A mobile robot's top plate, 7.94 mm thick, is screwed down onto the inward flange of each chassis web, and someone has to give those screws their thread. The flange is 4.76 mm thick and 660 mm long, with a flat underside 35 mm wide. Its four Ø6.6 holes lie 18 mm from the free edge, at 140 and 305 mm either side of mid-length. The screws are countersunk M6 x 20, flush with the plate's top. The arm above can pull each of them with about 500 N. The underside is out of reach once the plate is on, so nothing there may need a spanner. We need 100 a year, for a welded and powder-coated steel chassis.

The flange alone would give only 4.76 mm of thread, and loose nuts could not be held from below. One bar under the flange carries all four threads.

A 20 mm screw passes 7.94 mm of plate and 4.76 mm of flange, which leaves 7.3 mm. Flat bar of 7.94 mm takes all of that, about seven turns of M6, and the tip stays inside. That is ample for 500 N.

The bar is 19.05 mm wide, so it lies on the flat of the flange and clear of the bend. At 640 mm it ends 15 mm beyond the outer holes and 10 mm short of the flange at each end, which leaves room for a weld.

Mild steel S235 welds to the web without trouble. The piece is sawn from stock flat bar, then drilled through and tapped, so no face needs machining.

The part in build123d (millimetres):

```python
"""Nut strip."""

from functools import cache
from build123d import *

PLATE_8 = 7.94
PLATE_19 = 19.05
HERE = (Location(),)
TO_Y = Rot(-90, 0, 0)
NUT_STRIP = (PLATE_19, PLATE_8, 640)


def rod(d, z0, z1, at=HERE, mode=Mode.ADD):
    with Locations(*[place * Pos(0, 0, (z0 + z1) / 2) for place in at]):
        Cylinder(d / 2, abs(z1 - z0), mode=mode)


def bore(d, z0, z1, at=HERE):
    rod(d, z0, z1, at, Mode.SUBTRACT)


STRIP_BOLTS = (-305, -140, 140, 305)


@cache
def make_nut_strip():
    """Under the web's flange, where it gives the top plate's screws their thread."""
    with BuildPart() as strip:
        Box(*NUT_STRIP)
        bore(6, -PLATE_8, PLATE_8, [Pos(0, 0, z) * TO_Y for z in STRIP_BOLTS])
    return strip.part


result = make_nut_strip()
```
